- Takes power from a wheel's ring gear to a scrubbing roller on a pool cleaner, and carries that end of the roller.
- Datum: the ring gear's inner face; distances run inward along the pinion's axis.
- Ring gear: 52 internal teeth, module 2, 20 degrees, profile shift 0.3, axis 40 mm away. Its teeth run 18.5 mm outward to the wheel's web, the first 1.2 mm chamfered. The wheel is pushed over the pinion from outside, after it is fitted. The roller must turn 4.33 times as fast as the wheel.
- Bearing: 20.3 mm bore, from 1 to 12 mm.
- Roller end: a round socket of 16.3 mm from 12.4 to 26.4 mm, then a hexagonal one, 12.15 mm across flats, to a stop at 36 mm. Behind the stop is a hole for a 4.2 mm thread-forming screw.
- Torque: 0.5 N m at 130 rpm, 2.5 N m if the roller jams.
- Under water, no grease.
- Yearly need: 20,000.

The ratio sets 12 teeth. I mould gear, journal and coupling as one piece in acetal, which runs without grease and keeps its size in water.

The teeth carry the same 0.3 shift as the ring, which thickens their roots. A jam puts 2.5 N m / 12 mm = 208 N on a tooth, about 42 MPa over 10 mm of full face; acetal bears that for a moment. Their outer ends are chamfered, so the ring gear finds its way over them.

Inward the stub steps down: a 20 mm journal, a 16 mm pilot that centres the roller, and a 12 mm hexagon that turns it. At 2.5 N m the hexagon sees about 8 MPa in torsion.

A stepped bore follows these steps from the gear end and leaves walls of 2.5 to 3.6 mm, so the journal cools evenly and stays round. The bore also takes the screw. Its head sits just short of the hexagon and draws the stub against the roller's stop.

The model, in CadQuery:

```python
"""Roller pinion. z = 0 is the ring gear's inner face and z points outward, so the brief's distances are negative here."""

from math import acos, atan, cos, degrees, pi, radians, sin, tan
import cadquery as cq

WALL = 2.5
DRAFT = 0.7
LEAN = tan(radians(DRAFT))
FINE = 0.01  # draft of journal, pilot, hexagon and teeth
LEAD = 0.6  # lead-in chamfers
LARGE = 4.2
CLEAR = {LARGE: 4.6}
JOURNAL_D = 20
STUB_D, STUB_HEX, STUB_STEPS = 16, 12, (-0.6, -12.2, -26, -36)  # shoulder, journal, pilot and hexagon end here
STUB_SEAT = STUB_STEPS[2] + WALL  # the screw's head lies here, short of the hexagon, which keeps a wall of 3.6
MODULE = 2
PINION_TEETH = 12
SHIFT = 0.3
BACKLASH = 0.4
FACE = 14


def polar(r, angle):
    return r * cos(radians(angle)), r * sin(radians(angle))


def turned(profile):
    """A profile of (r, z), revolved about z."""
    return cq.Workplane("XZ").polyline(profile).close().revolve(360, (0, 0, 0), (0, 1, 0))


def sided(flats, sides):
    return [polar(flats / 2 / cos(pi / sides), (k + 0.5) * 360 / sides) for k in range(sides)]


def gear_outline(z, teeth, root, tip, thick):
    """Involute teeth of 20 degrees, thick at the pitch circle; one points along +x."""
    pitch = MODULE * teeth / 2
    base = pitch * cos(radians(20))
    involute = lambda r: tan(acos(base / r)) - acos(base / r)
    half = lambda r: degrees(thick / 2 / pitch + involute(pitch) - involute(r))
    start = base + 0.05
    radii = [start + (tip - start) * t for t in (0, 0.2, 0.55, 1)]
    step = 360 / teeth
    edges = []
    for k in range(teeth):
        at = lambda r, a: cq.Vector(*polar(r, k * step + a), z)
        edges += [
            cq.Edge.makeSpline([at(r, -half(r)) for r in radii]),
            cq.Edge.makeThreePointArc(at(tip, -half(tip)), at(tip, 0), at(tip, half(tip))),
            cq.Edge.makeSpline([at(r, half(r)) for r in radii]),
            cq.Edge.makeThreePointArc(at(start, half(start)), at(root, step / 2), at(start, step - half(start))),
        ]
    return cq.Wire.assembleEdges(edges)


def gear(teeth, root, tip, play, z0, z1):
    thick, k = MODULE * (pi / 2 + 2 * SHIFT * tan(radians(20))) + play, FINE * abs(z1 - z0)
    outlines = [gear_outline(z0, teeth, root, tip, thick), gear_outline(z1, teeth, root - k, tip - k, thick - 2 * k)]
    return cq.Workplane(obj=cq.Solid.makeLoft(outlines, True))


def pinion_teeth():
    """Their outer ends are chamfered, for the ring gear to slide over them."""
    pitch = MODULE * (PINION_TEETH / 2 + SHIFT)
    root, tip = pitch - 1.25 * MODULE, pitch + MODULE
    return gear(PINION_TEETH, root, tip, -BACKLASH / 2, STUB_STEPS[0], FACE).intersect(
        turned([(0, -1), (tip + 1, -1), (tip + 1, FACE - 2.4), (root + 0.6, FACE), (0, FACE)])
    )


def spigot(d, z0, z1):
    """A journal that is d across at z0, with a lead-in at its lower end z1."""
    r = d / 2 - FINE * (z0 - z1 - LEAD)
    return turned([(0, z0), (d / 2, z0), (r, z1 + LEAD), (r - LEAD, z1), (0, z1)])


def stub():
    """Journal, pilot and hexagon that plug into a roller"""
    shoulder, neck, nose, end = STUB_STEPS
    inset = FINE * (nose - end)
    hexagon = (
        cq.Workplane(cq.Plane((0, 0, nose + 1), (1, 0, 0), (0, 0, -1)))
        .polyline(sided(STUB_HEX, 6))
        .close()
        .extrude(nose - end, taper=degrees(atan(FINE)))
    )
    hexagon_lead = (
        cq.Workplane(cq.Plane((0, 0, end + 1), (1, 0, 0), (0, 0, -1)))
        .polyline(sided(STUB_HEX - 2 * inset, 6))
        .close()
        .extrude(1, taper=degrees(atan(LEAD - inset)))
    )
    return (
        spigot(JOURNAL_D, shoulder + 0.5, neck)
        .union(spigot(STUB_D, neck + 1, nose))
        .union(hexagon.union(hexagon_lead))
    )


def post(d, z0, z1):
    """The side of a bore that is d across at z0 and grows toward z1."""
    return [(d / 2, z0), (d / 2 + LEAN * (z1 - z0), z1)]


def stub_bore(top):
    floor, end = STUB_STEPS[1] + WALL, STUB_STEPS[3]
    return turned([
        (0, end),
        *post(CLEAR[LARGE], end, STUB_SEAT),
        *post(STUB_D - 5.8, STUB_SEAT, floor),
        *post(JOURNAL_D - 5.6, floor, top),
        (0, top),
    ])


result = pinion_teeth().union(stub()).cut(stub_bore(FACE + 1))
```
